- One of two folding blades of a drone propeller that turns counter-clockwise seen from above.
- Propeller diameter 533 mm. Each blade swings on a 5 mm pin parallel to the shaft, 20 mm from it.
- Room at the pin: 8 mm between two washers of 10 mm diameter, which a wave spring presses onto the blade with 40 N; it gives way to small differences in thickness.
- Peak: 4,800 rpm and 25 N of lift a blade. In hover about 11 N.
- The hub can hold 800 N of outward pull a blade.
- The blade swings against light friction for folding, and finds its own line in flight.
- Outdoor use, rain included; 40,000 a year.

At 40,000 a year a twisted blade has to come finished from a mould. Glass-filled nylon gives it stiffness at a mass that keeps the pull near 800 N.

The angle falls from 25° at 64 mm radius to 8.5° at the tip, so that most of the span has nearly the same pitch: at 190 mm, 2π x 190 x tan 12° = 254 mm. The chord is widest, 50 mm, at 85 mm radius, and narrows to 8 mm.

The neck is 16 mm wide and at least 4 mm thick: 800 / 64 = 12.5 MPa of tension at most. Bending would add to that, so the heavy inner part lies in the plane of the root and the outer part rises, 19 mm at the tip. The outward pull then works against the bending from lift.

An 11 mm boss fills the 8 mm between the washers, with a 5.2 mm hole for the pin. Thin edges keep a 0.8 mm land, so that they fill.

CAD program (build123d, mm):

```python
"""Blade CCW. The origin is on the pin's axis, at half the root's height; x runs outward and z up. The radii of the sections count from the shaft, 20 mm further in."""

import math
from build123d import *

def sin(degrees):
    return math.sin(math.radians(degrees))


def cos(degrees):
    return math.cos(math.radians(degrees))


def tan(degrees):
    return math.tan(math.radians(degrees))


PROPELLER_D, BLADE_PIVOT = 533, 20
BLADE_ROOT = 8
BLADE_PIN = 5
BLADE_SECTIONS = [  # radius, chord, angle, thickness, land at the edges, leading edge ahead of and above the pivot
    (27, 16, 0, 5.4, 4, 8, 0), (36, 20, 9, 5.2, 3, 9.5, 1.4), (48, 33, 21, 4.6, 1.4, 13, 4.4), (64, 47, 25, 4.2, 0.9, 18, 7),
    (85, 50, 23, 3.8, 0.8, 19.5, 8), (115, 47, 19, 3.5, 0.8, 18.5, 9), (150, 41, 15, 3, 0.8, 16, 11), (190, 33, 12, 2.5, 0.8, 12.5, 13.6),
    (225, 26, 10, 2, 0.8, 9, 16.2), (250, 19, 9, 1.6, 0.8, 4.5, 18.2), (PROPELLER_D / 2, 8, 8.5, 1.2, 0.8, -4, 19),
]
ADD = Mode.ADD
CUT = Mode.SUBTRACT
MIDDLE = [(0, 0)]


def corner_arcs(corners, inset=0):
    """Start, middle and end of each corner's arc. Corners are (x, y, radius), counter-clockwise; inset moves the outline inward."""
    points, arcs = [Vector(x, y) for x, y, _ in corners], []
    for k, (_, _, radius) in enumerate(corners):
        before, after = (points[k] - points[k - 1]).normalized(), (points[(k + 1) % len(points)] - points[k]).normalized()
        half = math.atan2(before.cross(after).Z, before.dot(after)) / 2
        inward, convex = Vector(0, 0, 1).cross(before + after).normalized(), math.copysign(1, half)
        corner, r = points[k] + inward * (inset / math.cos(half)), radius and max(radius - convex * inset, 0.3)
        reach = r * abs(math.tan(half))
        arcs.append((corner - before * reach, corner + inward * (convex * (r / math.cos(half) - r)), corner + after * reach))
    return arcs


def outline(corners, inset=0):
    arcs, edges = corner_arcs(corners, inset), []
    for (start, middle, end), following in zip(arcs, arcs[1:] + arcs[:1]):
        if (end - start).length > 1e-6:
            edges.append(Edge.make_three_point_arc(start, middle, end))
        if (following[0] - end).length > 1e-6:
            edges.append(Edge.make_line(end, following[0]))
    return Face(Wire(edges))


def prism(corners, z0, z1, draft=0, inset=0, edge=0, on=Plane.XY):
    """The outline at z0, leaning in by draft toward z1, where its edge is rounded."""
    face, rise = outline(corners, inset), (0, 0, abs(z1 - z0))
    solid = Solid.extrude_taper(face, rise, draft) if draft else Solid.extrude(face, rise)
    if edge:
        solid = solid.fillet(edge, solid.edges().group_by(Axis.Z)[-1])
    return (solid if z1 > z0 else solid.mirror(Plane.XY)).moved(on.location * Pos(0, 0, z0))


def spun(profile, on=Plane.XY):
    """The profile's (diameter, z) points revolved about the plane's normal."""
    return Solid.revolve(Face(Wire.make_polygon([(d / 2, 0, z) for d, z in profile])), 360, Axis.Z).moved(on.location)


def pegs(points, d, z0, z1, draft=0, on=Plane.XY):
    """Rounds of diameter d at z0, which lean in by draft toward z1."""
    peg = spun([(0, z0), (d, z0), (d - 2 * abs(z1 - z0) * tan(draft), z1), (0, z1)])
    return [peg.moved(on.location * Pos(x, y)) for x, y in points]


def pad(*sizes, mode=ADD, **more):
    add(prism(*sizes, **more), mode=mode)


def bosses(*sizes, **more):
    add(pegs(*sizes, **more))


def holes(*sizes, **more):
    add(pegs(*sizes, **more), mode=CUT)


def aerofoil(radius, chord, angle, thickness, land, ahead, above):
    stations = [(0, 0, 0), (0.12, 0.72, 0.5), (0.35, 1, 1), (0.7, 0.58, 0.75), (1, 0, 0)]  # shares of chord, thickness and camber
    swell = (thickness - land) / 2
    upper, lower = [
        [Vector(radius - BLADE_PIVOT, ahead - s * chord * cos(angle), above - s * chord * sin(angle) + side * (land / 2 + t * swell) + c * swell * min(angle / 12, 1)) for s, t, c in stations]
        for side in (1, -1)
    ]
    skins = [Edge.make_spline(points, parameters=[s for s, _, _ in stations]) for points in (upper, lower)]
    return Face(Wire([skins[0], Edge.make_line(upper[-1], lower[-1]), skins[1], Edge.make_line(lower[0], upper[0])]))


with BuildPart() as blade:
    loft([aerofoil(*section) for section in BLADE_SECTIONS])
    for side in (1, -1):
        pad([(-8.5, -8.5, 8), (10, -9.5, 1), (10, 9.5, 1), (-8.5, 8.5, 8)], 0, side * (BLADE_ROOT / 2 - 0.9), 2)
    bosses(MIDDLE, 11, -BLADE_ROOT / 2, BLADE_ROOT / 2)
    holes(MIDDLE, BLADE_PIN + 0.2, -BLADE_ROOT / 2, BLADE_ROOT / 2)

result = blade.part
```
